The housing of a small motor spindle ties its parts together, bolts to a slide and sheds the motor's heat. Positions are mm behind its front face.
- Stator: steel core, diameter 70.10 to 70.12, from 33 to 93. It must resist 2.1 Nm, warm too; an M5 screw from below at 63 backs it up.
- Nose spigot: 69.96, 7.9 long. Rear shield: spigot 67.96 from 133, flange at 137. Four M4 screws each, at 30 x 82.
- Slide: 41 from the axis. M6 screws enter 7, at 11 and 103.5, 20.5 either side of the axis.
- Top, 47 above the axis: connector with two M3 screws 30 apart at 121, motor leads, M4 earth screw.
- A fan behind, in an 82 x 94 cover, blows forwards. Its air must stay out of the motor and leave beside the nose's 80 mm flange.
- 150 N sideways, 69 ahead. Dust, 40 °C.
- 1,500 a year.

Heat and air decide the form: a section that is the same all along, with the motor in a round bore and the air in the four corners. 6063-T6 extrudes well into hollow sections and conducts heat, and one die makes all five openings.

Each duct is about 240 mm², with at least 4.6 mm of metal between it and the bore to carry heat across. The bore is 70 H7, so the core sits 0.07 to 0.12 tight and is shrunk in. Behind 93 the bore narrows to 68, which gives the core a stop and the rear shield its register.

The M6 threads are 8.5 deep for screws that enter 7. They lie where the bore curves away and still leave 1.9 mm behind them. A shallow channel parts the side into two pads.

The body is anodised, which insulates, so a 9 mm pad round the earth screw is cut bare, 0.3 deep. The lead hole is 10 mm, countersunk outside.

The model, in CadQuery:

```python
"""Body."""

import cadquery as cq

LEAD_IN = 0.8
WIDTH, HEIGHT, LENGTH = 82, 94, 137
TOP = HEIGHT / 2
CHANNEL_W, CHANNEL_DEEP = 33, 0.8
DUCT_IN, DUCT_OUT, DUCT_LOW, DUCT_HIGH, DUCT_SLOPE = 23, 38.5, 27, 44.2, 6
RIB_X, RIB_W = 33.5, 1.6
MOUNT_Y, MOUNT_Z = 20.5, (11, 103.5)  # M6, cut with a bottoming tap: the machine's screws go 7 in, at 6 Nm
BOLT_GRID = (30, 82)  # M4, at both ends
MOUNT_DEEP, FRONT_DEEP, REAR_DEEP, FOOT_DEEP = 8.5, 14, 10, 8  # threads
BORE, REAR_BORE = 70, 68  # H7; the stator stops on the step
LEAD_HOLE, LEAD_X, LEAD_Z = 10, -3.5, 116
EARTH_X, EARTH_Z, EARTH_Y, EARTH_PAD = 5.5, 128, TOP - 0.3, 9  # M4, on a pad that is cut bare after anodising
CORE_Z = 33
CORE_L = 60
CORE_END = CORE_Z + CORE_L
SET_Z = CORE_Z + CORE_L / 2
FOOT_HOLES = 30
FOOT_Z = 121
ROOF = cq.Workplane("ZX", origin=(0, TOP, 0))  # the body's top, with z and x as its axes
MOUNT_HOLES = [(z, y) for z in MOUNT_Z for y in (MOUNT_Y, -MOUNT_Y)]


def outline():
    """The outside of the body."""
    channel_x = WIDTH / 2 - CHANNEL_DEEP + 5
    channels = (
        cq.Workplane("XY")
        .pushPoints([(channel_x, 0), (-channel_x, 0)])
        .rect(10, CHANNEL_W)
        .extrude(LENGTH)
    )
    return cq.Workplane("XY").rect(WIDTH, HEIGHT).extrude(LENGTH).edges("|Z").fillet(1).cut(channels)


def ducts():
    """The four ducts, each with a rib."""
    rib = cq.Workplane("XY").moveTo(RIB_X, DUCT_LOW).slot2D(2 * RIB_W, RIB_W, 90).extrude(LENGTH)
    return (
        cq.Workplane("XY")
        .polyline([(DUCT_IN + DUCT_SLOPE, DUCT_LOW), (DUCT_OUT, DUCT_LOW), (DUCT_OUT, DUCT_HIGH),
                   (DUCT_IN, DUCT_HIGH), (DUCT_IN, DUCT_LOW + DUCT_SLOPE)])
        .close()
        .extrude(LENGTH)
        .edges("|Z")
        .fillet(2)
        .cut(rib)
        .mirror("YZ", union=True)
        .mirror("XZ", union=True)
    )


# The stepped bore, with a lead-in at both ends
bore = (
    cq.Workplane("XZ")
    .polyline([
        (0, 0),
        (BORE / 2 + LEAD_IN, 0),
        (BORE / 2, LEAD_IN),
        (BORE / 2, CORE_END),
        (REAR_BORE / 2, CORE_END),
        (REAR_BORE / 2, LENGTH - LEAD_IN),
        (REAR_BORE / 2 + LEAD_IN, LENGTH),
        (0, LENGTH),
    ])
    .close()
    .revolve(360, (0, 0), (0, 1))
)

body = outline().cut(ducts()).cut(bore)
body = body.faces("<Z").workplane(origin=(0, 0, 0)).rarray(*BOLT_GRID, 2, 2).hole(4, FRONT_DEEP)
body = body.faces(">Z").workplane(origin=(0, 0, LENGTH)).rarray(*BOLT_GRID, 2, 2).hole(4, REAR_DEEP)
body = (
    body.copyWorkplane(cq.Workplane("XZ", origin=(0, -TOP, 0)))
    .pushPoints([(0, SET_Z)])
    .hole(5, TOP / 2)
)
body = (
    body.copyWorkplane(cq.Workplane("ZY", origin=(-WIDTH / 2, 0, 0)))
    .pushPoints(MOUNT_HOLES)
    .hole(6, MOUNT_DEEP)
)
body = (
    body.copyWorkplane(ROOF)
    .pushPoints([(FOOT_Z, FOOT_HOLES / 2), (FOOT_Z, -FOOT_HOLES / 2)])
    .hole(3, FOOT_DEEP)
)
body = (
    body.copyWorkplane(ROOF)
    .pushPoints([(LEAD_Z, LEAD_X)])
    .cskHole(LEAD_HOLE, LEAD_HOLE + 1, 90, TOP / 2)
)
body = (
    body.copyWorkplane(ROOF)
    .pushPoints([(EARTH_Z, EARTH_X)])
    .cboreHole(4, EARTH_PAD, TOP - EARTH_Y, TOP / 2)
)

result = body
```
